We need a floor tray for the electronics in a drone's front bay. It is glued down on foam, with up to 233 mm of length and 62 mm of width free. The foam has recesses 3 mm deep for what passes under the tray: the heads of the boards' screws, the strap and the cable tie.

Positions are aft from its front edge, on the centreline:
- 22 mm: a 5 mm peg of the launch hook comes up from below, with up to half of a 130 N forward pull.
- 52 mm: middle of a stack of two circuit boards on four M3 standoffs, 30.5 mm square, screwed from below.
- 146 mm: a 20 mm strap round the tray holds a payload of 200 g, up to 47 mm wide.
- 203 mm: middle of the speed controller, 30 mm wide and 50 mm long. A 2.5 mm cable tie at 215 mm holds it down.

Launch brings 46 m/s². Every gram counts. 300 trays a year.

Everything here hangs on holes in a flat sheet, so 2 mm birch plywood, cut by laser, does the job with no fittings of its own. The tray is 60 x 230 mm, which leaves 1 mm at each side of the bay.

The hook's peg is the hardest load. 65 N on 5 x 2 mm of wood is 6.5 MPa, and 19 mm of wood lies ahead of the hole, in the direction of the pull.

The boards' standoffs get four 3.4 mm holes. For the payload the tray narrows to 47 mm over a length of 24 mm, so the strap stays in place. At launch the payload drags on it with only 0.2 × 46 = 9 N. Two slots of 3 x 4.5 mm, 33 mm apart, pass the tie close beside the controller.

Where nothing is fixed I cut the wood away: a 28 mm hole under the boards, a window of 44 x 48 mm behind them and one of 20 x 26 mm under the controller. Together they save about 4 g.

The part in CadQuery (millimetres):

```python
"""Avionics tray. Carries the two boards on the usual 30.5 mm square, the payload and the speed controller.

y runs aft, and the tray's front edge lies at y = -172; x = 0 is the centreline, z = 0 the underside.
"""

import cadquery as cq

SIDES = (1, -1)  # right, left
FIT = 0.1  # glue line, a side
HOOK_Y = -164
HOOK_PEGS = (-16, 14)
HOOK_PEG_D = 5
TIE_W = 2.5
TRAY_T = 2
TRAY_W = 60
BATTERY = (47, 139, 42)
STRAP_W = 20
AVIONICS_TRAY_Y = (-172, 58)
STACK_Y, STACK_PITCH = -120, 30.5
PAYLOAD_Y = -26
ESC, ESC_Y, ESC_TIE_Y = (30, 50, 9), 31, 43


def rounded(points, width, length, radius):
    return (
        cq.Workplane("XY")
        .pushPoints(points)
        .rect(width, length)
        .extrude(TRAY_T)
        .edges("|Z")
        .fillet(radius)
    )


def patch(width, y0, y1, radius):
    return rounded([(0, (y0 + y1) / 2)], width, y1 - y0, radius)


def tray_plate(ends, straps):
    """With a waist for each strap."""
    waists = [(s * (BATTERY[0] / 2 + 6), y) for s in SIDES for y in straps]
    return patch(TRAY_W, *ends, 4).cut(rounded(waists, 12, STRAP_W + 4, 1.5))


ties = [(s * (ESC[0] + 3) / 2, ESC_TIE_Y) for s in SIDES]

result = (
    tray_plate(AVIONICS_TRAY_Y, [PAYLOAD_Y])
    .cut(patch(44, STACK_Y + 22, PAYLOAD_Y - 24, 8))
    .cut(patch(20, ESC_Y - 20, ESC_TIE_Y - 6, 6))
    .cut(rounded(ties, 3, TIE_W + 2, 0.5))
    .faces(">Z")
    .workplane(origin=(0, 0, 0))
    .pushPoints([(0, HOOK_Y + HOOK_PEGS[1])])
    .hole(HOOK_PEG_D + 2 * FIT)
    .pushPoints([(0, STACK_Y)])
    .hole(28)
    .center(0, STACK_Y)
    .rarray(STACK_PITCH, STACK_PITCH, 2, 2)
    .hole(3.4)
)
```
